The height of a support stand is held by friction alone, and this part does the gripping. It sits on the lower end of a fixed tube, 57 mm outside and 51 mm inside, which has a 5 mm slit up one side. Through both slides a 50 mm drawn tube that must be held against 4.2 kN, and must move freely when slack.

Take the fixed tube's lower end and axis as datum. Two lugs, each 10 mm thick and 22 mm high, stand either side of the slit, from 19 mm below the datum to 3 mm above it, with inner faces 5 mm apart. They reach inward to 29.5 mm from the axis. An M10 screw through them, 43 mm from the axis, pulls 9 kN.

At the lowest setting a foot comes up to 24 mm below the datum, so stay above that. We need 8,000 a year.

The fixed tube is too loose to guide the leg, so this ring does it with a machined bore of 50.4 mm. It is turned from thick-walled tube. S355 is chosen because the ring is bent at every tightening.

A recess of 57.4 mm, 3 mm deep, centres it on the fixed tube for welding. Below that the bore is 22 mm long and ends 2 mm short of the foot. The ring is 63.5 mm outside.

A 5 mm slit matches the tube's. Taking up 0.4 mm of play closes it by only about 1.3 mm, so the lugs don't meet and take up the screw's force. If 1.5 kN of the 9 is spent on closing, friction at 0.1 holds 2π x 0.1 x 7.5 = 4.7 kN, still to be tested.

A flat is milled 29.5 mm from the axis to seat the lugs. Above the 3 mm bevel it keeps its full width for 22 mm, the lugs' height.

The model, in build123d:

```python
"""Collar band. A slit ring on the end of the outer leg; its bore grips the inner leg.

Z = 0 is the ring's lower face, 22 mm below the fixed tube's lower end; +Z is up.
"""

from build123d import *

OUTER_D = 57
SLIT_W = 5
BAND_D, BAND_H = 63.5, 25
BAND_BORE = 50.4  # slack; the leg is stock tube, so the play is in the bore
RECESS_D, RECESS_DEPTH = OUTER_D + 0.4, 3  # centres the band on the outer leg
LUG_H = 22
LUG_X = 29.5

bore, recess, rim, floor = BAND_BORE / 2, RECESS_D / 2, BAND_D / 2, BAND_H - RECESS_DEPTH
bevel = BAND_H - LUG_H
with BuildPart() as band:
    with BuildSketch(Plane.XZ):
        Polygon((bore, 0), (rim - bevel, 0), (rim, bevel), (rim, BAND_H), (recess, BAND_H), (recess, floor),
                (bore, floor), align=None)
    revolve()
    split(bisect_by=Plane.YZ.offset(LUG_X), keep=Keep.BOTTOM)  # a flat seat for the lugs
    Box(BAND_D, SLIT_W, BAND_H, align=(Align.MIN, Align.CENTER, Align.MIN), mode=Mode.SUBTRACT)

result = band.part
```
